- Protects a 5 mm sensor lead along the front of a horizontal rail on an outdoor washing robot.
- Datum: middle of the rail's underside; x along the rail, y toward the glass, z up.
- Two end holders, at x = -1,070 and 1,040, have sockets of 40.4 mm bore and 30 mm depth on the line y = -70, z = 25. The tube is glued into them. Each socket ends in a cap with a 16 mm hole in its middle for lead and plug. There is no support between them.
- The rail's front face is at y = -40. A tray lies above at z = 50, and a moving carriage passes below z = -10.
- The lead is pulled through with its M12 plug on.
- Load: own weight and spray.
- One a year.

With supports only at its ends, 2,110 mm apart, the pipe is chosen for sag. A stock 6061 tube of 40 × 2 mm weighs 0.0063 N/mm and has a second moment of 43,200 mm⁴. Its sag is 5 × 0.0063 × 2,080⁴ / (384 × 69,000 × 43,200) = 0.5 mm. The same tube in PVC would hang about 6 mm at first, and more as it creeps.

It is sawn square to length and needs no thread or screw hole: the sockets hold it at both ends. The 36 mm bore and the caps' 16 mm holes pass the plug, so the lead can be changed without taking the tube off.

A 5 mm hole through the underside drains the tube at mid-length, where it sags lowest. Spray gets in by the caps' holes, whose lower edge lies 10 mm above the bore's floor, so without the drain nearly half a litre could stand round the lead. The hole is deburred inside, to spare the lead as it is pulled through.

The tube stays 10 mm in front of the rail and 5 mm under the tray. Paint covers it, since spray reaches it from all sides.

The part in OpenSCAD (millimetres):

```openscad
// Conduit. The right sonar's lead runs in it.
//
// x is the rail's, but the tube's axis is drawn on y = z = 0; on the rail's datum it lies at y = -70, z = 25.

$fn = 96;

PIPE_D = 40;
PIPE_X = [-1070, 1040];
eps = 0.01;

module pipe() {
    length = PIPE_X[1] - PIPE_X[0];

    difference() {
        translate([PIPE_X[0], 0, 0])
            rotate([0, 90, 0])
                cylinder(d = PIPE_D, h = length);

        translate([PIPE_X[0] - eps, 0, 0])
            rotate([0, 90, 0])
                cylinder(d = PIPE_D - 4, h = length + 2 * eps);

        // drain, through the underside only; deburred inside
        translate([(PIPE_X[0] + PIPE_X[1]) / 2, 0, -PIPE_D])
            cylinder(d = 5, h = PIPE_D);
    }
}

pipe();
```
